- Closes the rear of a tailstock's spring housing and seats the spring.
- Datum: the housing's rear face; depths run into the housing.
- Housing: Ø33.5 outside, thread M27 x 1.5, 14 deep, bore Ø25.5 beyond.
- Spring: Ø20 outside, 2 mm wire, 60 long when free, 4 N/mm. Its far end sits at depth 37, and at 25 when the centre is drawn back. It must give 100 N at rest with the cap home.
- The operator must be able to ease that by at least 20 N, with the cap still safely held.
- Centre: a Ø14 tail comes back to depth 5.3.
- The 12 mm stroke must not trap air.
- Stay within 20 mm of the axis.
- Oil and grit; 300 a year.

For 100 N the spring must be squeezed by 25 mm to 35 mm, which puts its seat at depth 2. The cap's thread reaches 12 deep, so a recess 20.5 wide and 10 deep takes the spring down to that seat and keeps it central.

One turn moves the seat by 1.5 mm, or 6 N. Four turns ease 24 N and still leave 5 mm of thread engaged. Two 2.5 mm holes on a 21.5 mm circle take a pin spanner, so nothing stands out to catch a sleeve.

A 15 mm hole through the middle lets the spring room breathe, though some grit can enter by it. The tail stops 3.3 mm before the seat.

The head is 33 across and 6 thick, with a 3 mm round on its rim. Everything but the spanner holes is turned in line, from free-cutting steel 11SMnPb30. A relief behind the thread lets the head seat flat. The cap is blackened.

The model, in OpenSCAD:

```openscad
// End cap. Origin on the shoulder; the thread points to +z.

$fn = 96;
eps = 0.01;

BREAK = 0.5;  // chamfer of turned edges
CAP_D = 33;
CAP_T = 6;
CAP_ROUND = 3;
CAP_HOLE = 15;
SPANNER_D = 2.5;
SPANNER_CIRCLE = 21.5;
SPANNER_DEPTH = 3.5;
CAP_THREAD = 27;
CAP_THREAD_L = 12;
RELIEF_D = 24.8;
RELIEF_L = 3;
RECESS_D = 20.5;
RECESS_DEPTH = 10;

// Half section: x is the radius, y the height
module cap_profile() {
    round_steps = $fn / 4;
    polygon(concat(
        [[CAP_HOLE / 2, -CAP_T]],
        [for (i = [0 : round_steps])
            let (a = -90 + 90 * i / round_steps)
            [CAP_D / 2 - CAP_ROUND + CAP_ROUND * cos(a),
             -CAP_T + CAP_ROUND + CAP_ROUND * sin(a)]],
        [
            [CAP_D / 2, 0],
            [RELIEF_D / 2, 0],
            [RELIEF_D / 2, RELIEF_L],
            [CAP_THREAD / 2, RELIEF_L],
            [CAP_THREAD / 2, CAP_THREAD_L - 2 * BREAK],
            [CAP_THREAD / 2 - 2 * BREAK, CAP_THREAD_L],
            [RECESS_D / 2, CAP_THREAD_L],
            [RECESS_D / 2, CAP_THREAD_L - RECESS_DEPTH],
            [CAP_HOLE / 2, CAP_THREAD_L - RECESS_DEPTH]
        ]
    ));
}

module spanner_holes() {
    for (a = [0, 180])
        rotate([0, 0, a])
            translate([SPANNER_CIRCLE / 2, 0, -CAP_T - eps])
                cylinder(d = SPANNER_D, h = SPANNER_DEPTH + eps);
}

module cap() {
    difference() {
        rotate_extrude() cap_profile();
        spanner_holes();
    }
}

cap();
```
